- Front half of an ophthalmoscope head's shell; 50,000 a year, used indoors.
- Datum: lamp axis, z up from the head's foot, y toward the clinician.
- Base: groove 9.6 mm across, z 14.1 to 16.1; above it a flange 16.4 mm across, 1.6 thick, with flats 13.2 apart, closing in by 0.6 degrees a side toward the front.
- A ring squeezes both halves' collar with a cone, radius 10.05 at z 14.1 and 10.2 at z 16.5.
- The rear half, the cover, meets it at y 6, and from z 63 up its edge reaches 0.6 mm into this part. Its two M1.6 screws, at x ±12, z 78, reach 3.5 mm past the seam.
- The cover holds a lens wheel, 50.8 mm across, centred at z 43.7, its front at y 6.3. Above the wheel sit an index button, z 68.3 to 73.3, and its leaf spring; both are open toward this part, which must keep them in.
- Dial: 19.2 across, z 31.9 to 40.5, axis at y -6, turned from the front.
- Filter knob: 4.2 x 3.7 at z 46.6, clicks at x ±3.5. A 30 N sideways shove must end in this part.
- The mirror holder's deck, 21.6 wide at z 41, needs steadying sideways.
- Light (z 61.3) and view (z 63) pass a 10 x 0.5 mm round glass.

Everything the finger or the light needs faces forward, so I mould this in black PC-ABS with 1.5 mm walls and every opening along one pull. The collar fills the base's groove, and its pocket wedges on the flats, so the shell can't turn.

The dial's opening is about 17.5 x 9.2 mm. The knob's slot is 12.3 mm wide outside but 11.4 mm inside, which stops the knob 0.1 mm past its outer clicks. A 30 N sideways shove then puts about 4 MPa on the stop, on average, and never reaches the filter drive. A raised frame round the slot guides the slider.

Two ribs, 21.8 mm apart, steady the mirror holder's deck. The glass sits on a sunk seat tilted 8 degrees against glare, behind a 7.2 mm hole that covers both light and view. The 5.2 mm bosses at the top take heat-set M1.6 inserts in 2.6 mm holes and are cored deeper to keep the walls even.

The model, in CadQuery:

```python
"""Housing."""

from math import cos, radians, sin, tan
import cadquery as cq

WALL, THIN, DRAFT = 1.5, 1.2, 0.6
PLAY, BOND, CLOSE = 0.2, 0.1, 0.05  # running play in all, room for cement a side, play of what locates the optics
SPLIT_Y = 6
LAP = 0.6
NECK = (16.5, 11.6, 11.3, 3.9, 20, 11, 80)
CHIN = (20.3, 17, 11.9, 4.8, 20, 11, 50)
WAIST = (43, 24.1, 14.2, 11, 10, 7.2, 50)
CREASE = (43.3, 23.9, 14, 11, 10, 7, 50)
TEMPLE = (64, 21.3, 11.2, 12.8, 11, 6, 60)
BROW = (86, 18.8, 6.5, 14, 12, 4.8, 76)
BELLY = [(23, 17.1), (25.5, 17.2), (27.5, 17.9), (30, 19.5), (33.5, 21.8), (37, 23.3), (40, 23.9)]  # z, half width
TOP_Z = 84.4
TOP_R = 190
TOP_EDGE_R = 3.4
WINDOW_Z, WINDOW_W, WINDOW_H, PUPIL_D = 62, 8, 14.2, 7.2
PANE_Y = -8.9
PANE_TILT = 8
SLOT_Z, SLOT_W, SLOT_H = 46.6, 12.3, 4.2
STOP_L, OVERRUN = 2.5, 0.1  # the slot's narrower inner end stops the knob just past its outer clicks
GAP_W, GAP_H = 17.4, 9.1  # opening for the dial
SCREWS = [(-12, 78), (12, 78)]
INSERT_D = 2.6
INSERT_L = 3
BOSS_D = 5.2
BOSS_CORED = 11.9
THREAD_D = 20
GROOVE_Z = 14.1
GROOVE_D = 9.6
FLANGE_Z = 16.1
FLANGE_D = 16.4
FLANGE_AF = 13.2
LAND_R = 10.9
SKIRT_R, SQUEEZE = (10.05, 10.2), 0.04  # the ring's cone
DIAL_Y = -6
DIAL_Z = 31.9
DIAL_H = 8.6
THROW = 3.5
STROKE = THROW + OVERRUN
SLIDER_T = 1.7
SLIDER_PLAY = 0.15
KNOB_W = 4.2
KNOB_H = 3.7
DECK_Z = DIAL_Z + DIAL_H + PLAY / 2
DECK_W = 21.6
FRAME_Y = -5.5
SLIDER_Y = FRAME_Y - THIN - PLAY / 2
WHEEL_Z = 43.7
WHEEL_R = 25.4
SCALLOP_DEPTH = 0.8
SIGHT_Z = 63
BUTTON_Z = WHEEL_Z + WHEEL_R - SCALLOP_DEPTH
PANE_SEAT = cq.Plane(cq.Location((0, PANE_Y, WINDOW_Z), (90 - PANE_TILT, 0, 0)))


def sloping(z, y, angle=DRAFT):
    """A floor with draft: at height z where it passes y, rising toward the front."""
    return cq.Plane(cq.Location((0, y, z), (-angle, 0, 0)) * cq.Location((0, -y, 0)))


def forward(y, z=0):
    """An upright plane that faces the patient."""
    return cq.Plane((0, y, z), (1, 0, 0), (0, -1, 0))


def beyond(plane, offset=0):
    """The space on the side that a plane faces."""
    return cq.Workplane(plane).workplane(offset=offset).rect(200, 200).extrude(100)


def flared(plane, width, height, depth, draft, corner_r=0):
    """A block that widens with draft as it leaves the plane."""
    spread = depth * tan(radians(draft))
    start = cq.Sketch().rect(width, height)
    end = cq.Sketch().rect(width + 2 * spread, height + 2 * spread)
    if corner_r:
        start = start.vertices().fillet(corner_r)
        end = end.vertices().fillet(corner_r + spread)
    return cq.Workplane(plane).placeSketch(start, end.moved(cq.Location((0, 0, depth)))).loft()


def cone(x, y, z, r, depth, draft):
    """A round peg toward the front, which widens with draft."""
    end_r = r + depth * tan(radians(draft))
    return cq.Workplane(obj=cq.Solid.makeCone(r, end_r, depth, cq.Vector(x, y, z), cq.Vector(0, -1, 0)))


def section(row, inset=0, lift=0):
    """The shell across its height: a crowned front, two blends and two curved flanks."""
    z, half, front, crown, sweep, blend_r, blend_end = row
    r = crown / sin(radians(sweep))
    a, b = radians(sweep), radians(blend_end)
    x, y = (r - inset) * sin(a), r - front - (r - inset) * cos(a)
    turn_r = blend_r - inset
    blend_to = cq.Vector(x + turn_r * (sin(b) - sin(a)), y + turn_r * (cos(a) - cos(b)), 0)

    face = cq.Edge.makeThreePointArc(cq.Vector(-x, y, 0), cq.Vector(0, inset - front, 0), cq.Vector(x, y, 0))
    blend = cq.Edge.makeTangentArc(cq.Vector(x, y, 0), cq.Vector(cos(a), sin(a), 0), blend_to)
    flank = cq.Edge.makeTangentArc(blend_to, cq.Vector(cos(b), sin(b), 0), cq.Vector(half - inset, SPLIT_Y, 0))
    back = cq.Edge.makeLine(cq.Vector(half - inset, SPLIT_Y, 0), cq.Vector(inset - half, SPLIT_Y, 0))
    wire = cq.Wire.assembleEdges([face, blend, flank, back, flank.mirror("YZ"), blend.mirror("YZ")])
    return wire.moved(sloping(z + lift, SPLIT_Y).location)


def belly_row(z, half):
    """Between chin and waist the crown widens evenly and the front swells."""
    t = (z - CHIN[0]) / (WAIST[0] - CHIN[0])
    return (z, half, CHIN[2] + (WAIST[2] - CHIN[2]) * t * (1.6 - 0.6 * t), *(a + (b - a) * t for a, b in zip(CHIN[3:], WAIST[3:])))


def front_body(inset=0):
    """The housing as a solid, or the room that lies so far inside it."""
    chin = section(CHIN, inset, inset / 2)
    waist = section(WAIST, inset)
    neck_end = section((NECK[0], NECK[1] + inset * 2 / 3, *NECK[2:]), inset, inset * 0.8)
    return (
        cq.Workplane(obj=cq.Solid.makeLoft([section(row, inset) for row in (CREASE, TEMPLE, BROW)]))
        .intersect(cone(0, SPLIT_Y + 1, TOP_Z - TOP_R, TOP_R - inset, 30, -2))
        .faces(">Z")
        .edges("not >Y")
        .fillet(TOP_EDGE_R - inset)
        .union(cq.Solid.makeLoft([waist, section(CREASE, inset)]))
        .union(cq.Solid.makeLoft([chin, *(section(belly_row(*row), inset) for row in BELLY), waist]))
        .union(cq.Solid.makeLoft([neck_end, chin]))  # the flanks flare here, the front does not
    )


def outline(inset, depth):
    """The shell as seen from the front, or what lies so far inside it."""
    foot, chin = (NECK[1] - inset / 3, NECK[0] + inset * 0.8), (CHIN[1] - inset, CHIN[0] + inset / 2)
    *belly, waist, temple, brow = ((row[1] - inset, row[0]) for row in (*BELLY, CREASE, TEMPLE, BROW))
    crown = cq.Workplane(forward(SPLIT_Y, TOP_Z - TOP_R)).circle(TOP_R - inset).extrude(depth)
    return (
        cq.Workplane(forward(SPLIT_Y))
        .moveTo(0, foot[1])
        .lineTo(*foot)
        .lineTo(*chin)
        .spline([*belly, waist], includeCurrent=True)
        .threePointArc(temple, brow)
        .lineTo(0, brow[1])
        .mirrorY()
        .extrude(depth)
        .intersect(crown)
        .edges("|Y")
        .edges(">Z")
        .fillet(TOP_EDGE_R - inset)
    )


def neck():
    """The collar that the ring's cone squeezes, and the level land that its top bears on"""
    foot, top = (r + SQUEEZE for r in SKIRT_R)
    collar = (
        cq.Workplane("XZ")
        .polyline([(0, GROOVE_Z), (foot, GROOVE_Z), (top, NECK[0]), (LAND_R, NECK[0]),
                   (LAND_R, NECK[0] + WALL / 2), (0, NECK[0] + WALL / 2)])
        .close()
        .revolve(360, (0, 0, 0), (0, 1, 0))
        .faces("<Z")
        .edges()
        .chamfer(0.4)
    )
    for draft in (DRAFT, -DRAFT):
        collar = collar.intersect(beyond(sloping(GROOVE_Z + CLOSE, 0, draft)))
    return collar


def neck_room():
    """Room for the base's groove and flange, whose tapered flats wedge in it"""
    spread = SPLIT_Y * tan(radians(DRAFT))
    room = cq.Workplane("XY")
    for z, d in (GROOVE_Z, GROOVE_D + CLOSE), (FLANGE_Z, FLANGE_D + PLAY):
        room = room.union(
            cq.Workplane("XY", origin=(0, 0, z))
            .moveTo(-d / 2, 0)
            .threePointArc((0, -d / 2), (d / 2, 0))
            .lineTo(d / 2 + spread, SPLIT_Y)
            .lineTo(-d / 2 - spread, SPLIT_Y)
            .close()
            .extrude(CHIN[0] - z)
        )
    return room.intersect(flats(CLOSE / 2))


def flats(room=0):
    """What lies between the flange's flats, which close in toward the front by the housing's draft."""
    half, spread = FLANGE_AF / 2 + room, THREAD_D / 2 * tan(radians(DRAFT))
    return (
        cq.Workplane("XY")
        .polyline([(spread - half, -THREAD_D / 2), (half - spread, -THREAD_D / 2),
                   (half + spread, THREAD_D / 2), (-half - spread, THREAD_D / 2)])
        .close()
        .extrude(2 * CHIN[0])
    )


def lap(play):
    """Above the wheel the cover's edge reaches into the housing's, against dust and stray light"""
    depth = LAP + play
    above = (
        cq.Workplane(forward(SPLIT_Y, SIGHT_Z - play))
        .rect(2 * WHEEL_R, TOP_Z, centered=(True, False))
        .extrude(depth)
    )
    return (
        outline(WALL - LAP - BOND / 2 - play, depth)
        .cut(outline(WALL - BOND / 2 + 4 * play, depth))
        .intersect(above)
    )


def openings():
    """Sunk light window with its round pupil, slider slot and dial opening."""
    window = flared(forward(PANE_Y + 2, WINDOW_Z), WINDOW_W, WINDOW_H, 8, 1, 0.8).intersect(beyond(PANE_SEAT, 1))
    pupil = cone(0, PANE_Y + 2, WINDOW_Z, PUPIL_D / 2, 8, 1).intersect(beyond(PANE_SEAT))
    stop = flared(forward(SLIDER_Y - SLIDER_T, SLOT_Z), KNOB_W + 2 * STROKE, KNOB_H + 1.5 * PLAY, STOP_L, DRAFT)
    slot = flared(forward(SLIDER_Y - SLIDER_T - STOP_L, SLOT_Z), SLOT_W, SLOT_H, 7, 1, 0.2)
    gap = flared(forward(DIAL_Y - 3, DIAL_Z + DIAL_H / 2), GAP_W, GAP_H, 7, 1, 0.5)
    return window.union(pupil).union(stop).union(slot).union(gap)


# screw bosses, and a rib that keeps the index button and its spring in
rib_h = TOP_Z - BUTTON_Z
inside = flared(forward(SPLIT_Y, BUTTON_Z + WALL + rib_h / 2), 0.9, rib_h, 20, DRAFT)
for x, z in SCREWS:
    inside = inside.union(cone(x, SPLIT_Y, z, BOSS_D / 2, 20, DRAFT))
# two ribs take the mirror holder's deck between them
deck_rib = flared(forward(FRAME_Y + 2, DECK_Z + WALL / 2), WAIST[1] / 2, 0.9, 20, DRAFT)
for side in (-1, 1):
    inside = inside.union(deck_rib.translate((side * (DECK_W + PLAY + WAIST[1] / 2) / 2, 0, 0)))
# the slider bears on this frame
inside = inside.union(
    flared(forward(SLIDER_Y - SLIDER_T - SLIDER_PLAY, SLOT_Z), SLOT_W + 2 * THIN, SLOT_H + 2 * THIN, 20, DRAFT, 1)
)
# seat of the dust window
seat = flared(forward(PANE_Y + 2, WINDOW_Z), WINDOW_W + 2 * THIN, WINDOW_H + 2 * THIN, 8, 1, 1)
inside = inside.union(seat.intersect(beyond(PANE_SEAT))).intersect(front_body(WALL / 2))

housing = (
    neck()
    .intersect(beyond(forward(SPLIT_Y)))
    .union(front_body())
    .cut(front_body(WALL))
    .union(inside)
    .cut(neck_room())
    .cut(openings())
    .cut(lap(PLAY))
    .cut(cq.Workplane(forward(SPLIT_Y)).pushPoints(SCREWS).circle(INSERT_D / 2).extrude(INSERT_L))
)
for x, z in SCREWS:
    housing = housing.cut(cone(x, SPLIT_Y - INSERT_L, z, INSERT_D / 2 - 0.1, BOSS_CORED - INSERT_L, -1))

result = housing
```
